Design the driven wheel of a small indoor toy; 40,000 are needed a year. Its axle is 23 mm above the floor. The wheel is pushed by hand on a plastic hub and lies against a 15 mm flange; the hub's nose is 5.8 mm across with three crushable ribs 2.5 mm long that measure 6.3 mm over them, and a short seat of 6.08 mm at its root. Two pegs, 1.6 mm across and 1.6 mm long, stand 5.5 mm from the axis on opposite sides. The nose is 3.7 mm long and should show as a cap. Worst loads are 19 N down from a hand on the toy's roof and 39 N mm from a stalled motor. It must pull off again.

A flat disc is enough, so the wheel is laser cut from 2.5 mm plywood. That matches the length of the hub's ribs and lets 1.2 mm of the nose stand out as a cap.

The bore is 6 mm. A laser holds about 0.12 mm either way on it, too much for a plain press fit, but the hub's ribs crush to whatever size they meet. The bore therefore only centres and grips.

Torque goes through two 1.8 mm holes at 5.5 mm radius, which the pegs enter with 0.2 mm of play. At stall each peg pushes with 39 / 11 = 3.5 N, or 1.4 MPa on the wood.

The wheel is 46 mm across its sixteen lugs. They are 3.6 mm wide and 1 mm high, and their corners are rounded to 0.6 mm, so no sharp points meet a child's fingers.

The part in FreeCAD (millimetres):

```python
"""Wheel."""

import math

import FreeCAD as App
import Part
from FreeCAD import Vector

PLY = 2.5  # the batch's measured thickness
AXLE_Z = 23
WHEEL_D, LUGS, LUG_WIDTH, LUG_HEIGHT, LUG_ROUND = 2 * AXLE_Z, 16, 3.6, 1, 0.6
PEG_R, PEG_HOLE = 5.5, 1.8
WHEEL_BORE = 6

Z = Vector(0, 0, 1)

# One lug along +x, rooted well inside the disc, with its outer corners rounded
wheel_r = WHEEL_D / 2
root_x = WHEEL_D / 4
half = LUG_WIDTH / 2
round_y = half - LUG_ROUND
round_x = math.sqrt((wheel_r - LUG_ROUND) ** 2 - round_y ** 2)
tip_angle = math.atan2(round_y, round_x)
mid_angle = (tip_angle + math.pi / 2) / 2
tip_x, tip_y = wheel_r * math.cos(tip_angle), wheel_r * math.sin(tip_angle)
mid_x = round_x + LUG_ROUND * math.cos(mid_angle)
mid_y = round_y + LUG_ROUND * math.sin(mid_angle)

outline = [
    Part.LineSegment(Vector(root_x, -half, 0), Vector(round_x, -half, 0)),
    Part.Arc(Vector(round_x, -half, 0), Vector(mid_x, -mid_y, 0), Vector(tip_x, -tip_y, 0)),
    Part.Arc(Vector(tip_x, -tip_y, 0), Vector(wheel_r, 0, 0), Vector(tip_x, tip_y, 0)),
    Part.Arc(Vector(tip_x, tip_y, 0), Vector(mid_x, mid_y, 0), Vector(round_x, half, 0)),
    Part.LineSegment(Vector(round_x, half, 0), Vector(root_x, half, 0)),
    Part.LineSegment(Vector(root_x, half, 0), Vector(root_x, -half, 0)),
]
lug = Part.Face(Part.Wire([g.toShape() for g in outline])).extrude(Z * PLY)

wheel = Part.makeCylinder(wheel_r - LUG_HEIGHT, PLY)
wheel = wheel.multiFuse([lug.rotated(Vector(0, 0, 0), Z, i * 360 / LUGS) for i in range(LUGS)])
wheel = wheel.removeSplitter()
wheel = wheel.cut(Part.makeCylinder(WHEEL_BORE / 2, PLY))
for x in (PEG_R, -PEG_R):
    wheel = wheel.cut(Part.makeCylinder(PEG_HOLE / 2, PLY, Vector(x, 0, 0)))

result = wheel
Part.show(result)
```
